Under each side of a drone's wing, a cover closes the bay where a rotor arm's cables are plugged together. When the arm is removed, the plugs should come out with the cover.
- Datum: x aft from the wing's leading edge, y from the bay's middle, z up from the wing's flat underside.
- Opening: x 90 to 142, y ±25, with a ledge at z 1 along its two fore-and-aft edges.
- Two posts, with their feet at z 3.5, take 2.2 mm tapping screws with ø4.2 heads at x 93.5 and 138, y 0.
- Plugs lie along y: two power plugs, 5.2 wide, 10.2 high and 26 long, at x 112 and 127; two signal plugs, 2.7 × 8 × 28, at x 117 and 122.
- Cables arrive through openings in the ribs, centred at z 9.2.
- It must lie flush in the airflow. 80 a year.

A thin lid with pads of two heights suits nylon powder printing, and 80 a year is too few for a mould. It is painted like the wing.

The plate is 1 mm thick, as deep as the ledge, so it lies flush. It leaves 0.3 mm all round.

At each screw a ø6.2 pad rises to the post's foot at z 3.5, so tightening clamps nylon on nylon and doesn't bow the plate. A ø4.4 counterbore, 2 mm deep, sinks the head out of the airflow and leaves 1.5 mm under it.

Two ribs, 5 mm wide at y ±7, carry the plugs, whose fixed halves are held there by double-sided tape. The ribs run from x 108 to 131, under all four. They are 3.9 mm high, which puts the power plugs' middle at z 9.0, level with the openings in the wing's ribs, so the cables run straight in.

The model, in build123d:

```python
"""Plug cover. A boom's plugs lie on its two ribs, and come out of the wing with it."""

from build123d import *

CUT = Mode.SUBTRACT
BOTTOM = (Align.CENTER, Align.CENTER, Align.MIN)
COVER_X = (90, 142)
COVER_WIDE = 50
COVER_SCREWS = (93.5, 138)
COVER_Z = (2, 3.5)
PLUG_PAD = 3.9
COVER = 1
LANES = ((112, 117), (127, 122))


def both(half, middle=0):
    return middle - half, middle + half


def block(x, y, z, mode=Mode.ADD):
    """A box between two values on each axis."""
    with Locations((min(x), min(y), min(z))):
        Box(abs(x[1] - x[0]), abs(y[1] - y[0]), abs(z[1] - z[0]), align=Align.MIN, mode=mode)


def posts(places, diameter, z, mode=Mode.ADD):
    """Upright bosses, or holes, between two heights."""
    with Locations(*[(x, y, min(z)) for x, y in places]):
        Cylinder(diameter / 2, abs(z[1] - z[0]), align=BOTTOM, mode=mode)


def bay_cover():
    (x0, x1), screws = COVER_X, [(x, 0) for x in COVER_SCREWS]
    block((x0 + 0.3, x1 - 0.3), both(COVER_WIDE / 2 - 0.3), (0, COVER))
    posts(screws, 6.2, (0, COVER_Z[1]))
    posts(screws, 4.4, (0, COVER_Z[0]), CUT)
    posts(screws, 2.5, (0, COVER_Z[1]), CUT)


with BuildPart() as cover:
    bay_cover()
    for y in both(7):
        block((LANES[0][0] - 4, LANES[1][0] + 4), both(2.5, y), (0, PLUG_PAD))

result = cover.part
```
